- The sliding bar of a press manipulator; it carries a gripper at each end. 60 a year.
- Datum: the bar's middle; front is the grippers' side.
- Grippers: at ±508 mm, 1.4 kg each plus a 2 kg blank, centred 269 mm in front.
- Above: a guide rail 15 wide and 820 long, 11 mm to the front, with M4 screws at 60 mm pitch; a rack 12 wide, 14 mm to the rear.
- Below: a driven hanger, 22 wide, 9 mm to the front, which must not shift.
- Two guide blocks hold the rail. With the bar 508 mm out, at a press, the outer one is 667 mm from the loaded gripper.
- Air tubes and cables run underneath and must come up at ±428 mm.
- Each gripper hangs from a saddle under the bar; its four M6 screws, 22 mm apart along the bar and 20 mm across, pass through the bar into a head on top.
- Also on top, on the middle line: a vacuum ejector at each end, with M4 screws at ±446 and ±470 mm.
- On the front face: the energy chain's shelf, with M4 screws at ±120 and ±250 mm, 5 mm above the underside.
- Also below: a line splitter 312 mm to the left, with an M5 screw 10 mm to the front; five cord grips at -200, ±72, 200 and 325 mm (right is plus), with M4 screws 8 mm to the front.
- Motion: 7 m/s² along the bar. In a jam, 939 N along the bar at a gripper's centre.
- Sag under a blank below 1 mm; oil mist.

Rail and rack side by side need 11 + 7.5 mm to the front and 14 + 6 mm to the rear, so the bar is 40 mm wide. At 25 mm height its second moment is 52,083 mm⁴. A 2 kg blank then bends it 0.54 mm, and the twist adds about 0.3 mm at the gripper.

In a jam the gripper bends the bar sideways with 939 × 0.269 = 253 N m. At the section weakened by the saddle's holes this gives 51 MPa, well within 6061-T6.

Aluminium keeps it at 2.8 kg; steel of that size would weigh 8.2 kg and be accelerated on every feed.

It is sawn to 1,070 mm from flat bar and faced, so that the rail lies flat, then drilled. The rack's screws come from below with sunk heads. Two 6 mm dowels fix the hanger. Four 10 mm holes bring tubes and cables up.

CAD program (build123d, mm):

```python
"""Feed bar. The origin is the middle of its underside; x runs along it to the right, and -y is the front."""

from dataclasses import dataclass
from build123d import *

GUIDE_L = 820
BAR_RAIL_Y = -102
RACK_W = 12
BAR_L = 1070
BAR_W = 40
BAR_H = 25
BAR_Y = -91
HANGER_T = 22
GRIPPER_X = 508
HEAD_IN = -18
PITCH = {3: 0.5, 4: 0.7, 5: 0.8, 6: 1, 8: 1.25, 10: 1.5, 12: 1.75, 24: 3}
CLEARANCE = {3: 3.4, 4: 4.5, 5: 5.5, 6: 6.6, 8: 9, 10: 11, 12: 13.5}
HEAD = {3: 5.5, 4: 7, 5: 8.5, 6: 10, 8: 13, 10: 16, 12: 18}
LEAD_IN = 0.5
EDGE_BREAK = 0.3  # on the cut edges that a hand meets
RAIL_PITCH = 60
UP = (0, 0, 1)
DOWN = (0, 0, -1)
REAR = (0, 1, 0)
ON = (Align.CENTER, Align.CENTER, Align.MIN)
SIDES = (-1, 1)


def at(point, up=UP, along=None):
    return Location(Plane(origin=point, x_dir=along, z_dir=up))


def four(dx, dy, x=0, y=0):
    return [(x + i * dx, y + j * dy) for i in SIDES for j in SIDES]


def pair(dx, y):
    return [(-dx, y), (dx, y)]


def rail_holes(length):
    count = int((length - 20) // RAIL_PITCH) + 1
    return [(k - (count - 1) / 2) * RAIL_PITCH for k in range(count)]


def level(points, z):
    return [(x, y, z) for x, y in points]


def turned(profile):
    """A solid of revolution about z, from the corners (r, z) of its half section."""
    with BuildPart() as solid:
        with BuildSketch(Plane.XZ):
            Polygon(*profile, align=None)
        revolve(axis=Axis.Z)
    return solid.part


@dataclass(frozen=True)
class Holes:
    """A row of a piece's hole table. Kinds: plain, tapped, sunk (counterbored), coned (countersunk), fitted (with a lead-in), mouth (a lead-in alone)."""
    kind: str
    d: float
    points: list
    deep: float
    into: tuple = DOWN
    blind: bool = False
    seat: float = 0
    fine: float = 0
    fit: str = "H7"
    broken: bool = False  # the mouth of a hole that stays open

    @property
    def pitch(self):
        return self.fine or PITCH[self.d]

    @property
    def drill(self):
        if self.kind == "tapped":
            return round(self.d - self.pitch + 0.001, 1)
        return CLEARANCE[self.d] if self.kind in ("sunk", "coned") else self.d

    @property
    def mouth(self):
        return HEAD[self.d] + 1 if self.kind == "sunk" else 2.24 * self.d

    @property
    def drilled(self):
        return self.deep + 3 * self.pitch if self.kind == "tapped" and self.blind else self.deep

    def profile(self):
        r = self.drill / 2
        if self.kind == "tapped":
            wall = [(self.d / 2, 0), (self.d / 2, -self.deep), (r, -self.deep)] if self.blind else [(self.d / 2, 0)]
            r = r if self.blind else self.d / 2
        elif self.kind == "sunk":
            wall = [(self.mouth / 2, 0), (self.mouth / 2, -self.seat), (r, -self.seat)]
        elif self.kind == "coned":
            wall = [(self.mouth / 2, 0), (r, r - self.mouth / 2)]
        elif self.kind in ("fitted", "mouth"):
            wall = [(r + LEAD_IN, 0), (r, -LEAD_IN)]
        else:
            wall = [(r, 0)]
        if self.broken:
            wall[:1] = [(self.d / 2 + EDGE_BREAK, 0), (self.d / 2, -EDGE_BREAK)]
        return list(dict.fromkeys([(0, 0), *wall, (r, -self.drilled), (0, -self.drilled)]))

    def places(self, place=Location(), sunk=None):
        """Where the screws or pins of these holes seat, with z out of the hole."""
        way = Vector(self.into)
        return [place * at(Vector(p) + way * (self.seat if sunk is None else sunk), -way) for p in self.points]


def drill(table):
    for holes in table.values():
        cutter = turned(holes.profile())
        with Locations(*holes.places(sunk=0)):
            add(cutter, mode=Mode.SUBTRACT)


def rims(part):
    """The edges of a plate's two faces."""
    return [edge for k in (0, -1) for edge in part.faces().sort_by(Axis.Z)[k].edges()]


TWIN_SCREW = -8
BAR_RACK_X = (-250, -90, 90, 250)
HANGER_SCREW_X, HANGER_DOWEL_X = 49, 24
SADDLE_SCREWS, SPLITTER_X = four(11, 10), -312
EJECTOR_SCREWS = (20, 44)
ELBOW_AT = 62
ELBOW_SIDE = 6
BAR_GRIP_X, SHELF_SCREW_X, SHELF_SCREW_Z = (-200, -72, 72, 200, 325), (-250, -120, 120, 250), 5
BAR_WAY_D = 10  # for the ejectors' air tubes and cables
BAR_HOLES = {
    "rail screws": Holes("tapped", 4, [(x, BAR_RAIL_Y - BAR_Y, BAR_H) for x in rail_holes(GUIDE_L)], 8, blind=True),
    "saddle screws": Holes("plain", CLEARANCE[6], [(s * GRIPPER_X + x, y, BAR_H) for s in SIDES for x, y in SADDLE_SCREWS], BAR_H),
    "line ways": Holes("plain", BAR_WAY_D, level(four(GRIPPER_X + HEAD_IN - ELBOW_AT, ELBOW_SIDE), BAR_H), BAR_H),
    "ejector screws": Holes("tapped", 4, [(s * (GRIPPER_X + HEAD_IN - x), 0, BAR_H) for s in SIDES for x in EJECTOR_SCREWS], 10.5, blind=True),
    "rack screws": Holes("sunk", 4, [(x, (BAR_W - RACK_W) / 2, 0) for x in BAR_RACK_X], BAR_H, UP, seat=5),
    "hanger screws": Holes("tapped", 8, level(pair(HANGER_SCREW_X, (HANGER_T - BAR_W) / 2), 0), 16.5, UP, blind=True),
    "hanger dowels": Holes("fitted", 6, level(pair(HANGER_DOWEL_X, (HANGER_T - BAR_W) / 2), 0), 9, UP, blind=True),
    "grip screws": Holes("tapped", 4, [(x, TWIN_SCREW, 0) for x in BAR_GRIP_X], 8.5, UP, blind=True),
    "splitter screw": Holes("tapped", 5, [(SPLITTER_X, -10, 0)], 10, UP, blind=True),
    "shelf screws": Holes("tapped", 4, [(x, -BAR_W / 2, SHELF_SCREW_Z) for x in SHELF_SCREW_X], 9.5, REAR, blind=True),
}

with BuildPart() as bar:
    Box(BAR_L, BAR_W, BAR_H, align=ON)
    chamfer(rims(bar), EDGE_BREAK)
    drill(BAR_HOLES)
    mouths = (BAR_WAY_D, BAR_HOLES["rack screws"].mouth)
    chamfer([edge for edge in rims(bar) if edge.is_closed and round(2 * edge.radius, 2) in mouths], EDGE_BREAK)

result = bar.part
```
